Two thin stays hold down the robot's hat, one on each side, and should hardly show. Heights are from the stay's foot.

The foot screws into an upright M2 thread, 7 mm deep. Straight above, the stay passes a plate with a 2.4 mm hole, from 326 to 331 mm. The hat has two lugs, each 8 mm thick with 3 mm upright holes, at 595 to 603 mm and 618 to 626 mm. Their axis is 144.7 mm sideways from the foot's.

The stay goes in from above before the hat is on. A clear tube, 90 mm across, stands with its axis 201 mm from the foot's; don't hit it while screwing in. Nuts on the upper lug pull the hat down with up to 50 N a stay. Twelve a year.

A pull of 50 N needs little metal: on an M2 thread's 2.07 mm² it is 24 MPa. So the stay is 2 mm stainless wire, threaded at both ends and bent twice.

It rises straight to 335 mm, leans over by 30° to 590 mm, and ends upright at 633 mm. Each bend lies close to a support, 4 mm above the plate and 5 mm below the lower lug. The lean turns the pull into 28 N sideways; over 5 mm that is 142 N mm, or about 180 MPa in the wire. Drawn 304 wire bears that. Bends further from their supports would be stressed more.

The bend radius is 6 mm. While the foot is screwed in, the upper end sweeps a circle of 145 mm radius and passes the tube by about 10 mm. The top has 14 mm of thread, enough for a washer, a nut and a lock nut.

The model, in CadQuery:

```python
"""Stay."""

import math
import cadquery as cq

PLATE_Z, PLATE_T = 75, 5
FLOOR = PLATE_Z + PLATE_T
POST = 20
POST_Y = 183
INNER_Y = POST_Y + POST / 2
WALL_T = 2
TENT_TOP = 450
HAT_Z = 705
LUG_ANGLE = 45
LUG_OUT = 115
LUG_T = 8
LUG_ZS = (9, 32)
ANCHOR = [(-45, 0), (50, 0), (44, 27), (-3, 32), (-21, 46), (-35, 46), (-45, 36)]
ANCHOR_T = 12
STAY_D = 2
STAY_THREAD = 7
STAY_Y = INNER_Y + WALL_T + ANCHOR_T / 2
STAY_Z = FLOOR + max(z for _, z in ANCHOR) - STAY_THREAD
LUG_TOP = HAT_Z + LUG_ZS[1] + LUG_T
STAY_KNEES = (TENT_TOP + 4, HAT_Z + 4)
STAY_BEND_R = 6
STAY_TOP = LUG_TOP + 7
STAY_SHIFT = cq.Vector(LUG_OUT * math.cos(math.radians(LUG_ANGLE)), LUG_OUT * math.sin(math.radians(LUG_ANGLE)) - STAY_Y)


def stay_path():
    """Its foot, knees and head, as (out, up)."""
    return [(out, z - STAY_Z) for out, z in ((0, STAY_Z), (0, STAY_KNEES[0]), (STAY_SHIFT.Length, STAY_KNEES[1]), (STAY_SHIFT.Length, STAY_TOP))]


foot, knee_1, knee_2, head = stay_path()
lean = math.atan2(knee_2[0] - knee_1[0], knee_2[1] - knee_1[1])
setback = STAY_BEND_R * math.tan(lean / 2)  # from each knee to the ends of its bend
dx, dz = setback * math.sin(lean), setback * math.cos(lean)

wire = (
    cq.Workplane("XZ")
    .moveTo(*foot)
    .lineTo(knee_1[0], knee_1[1] - setback)
    .tangentArcPoint((knee_1[0] + dx, knee_1[1] + dz), relative=False)
    .lineTo(knee_2[0] - dx, knee_2[1] - dz)
    .tangentArcPoint((knee_2[0], knee_2[1] + setback), relative=False)
    .lineTo(*head)
)

stay = cq.Workplane("XY").circle(STAY_D / 2).sweep(wire)

result = stay
```
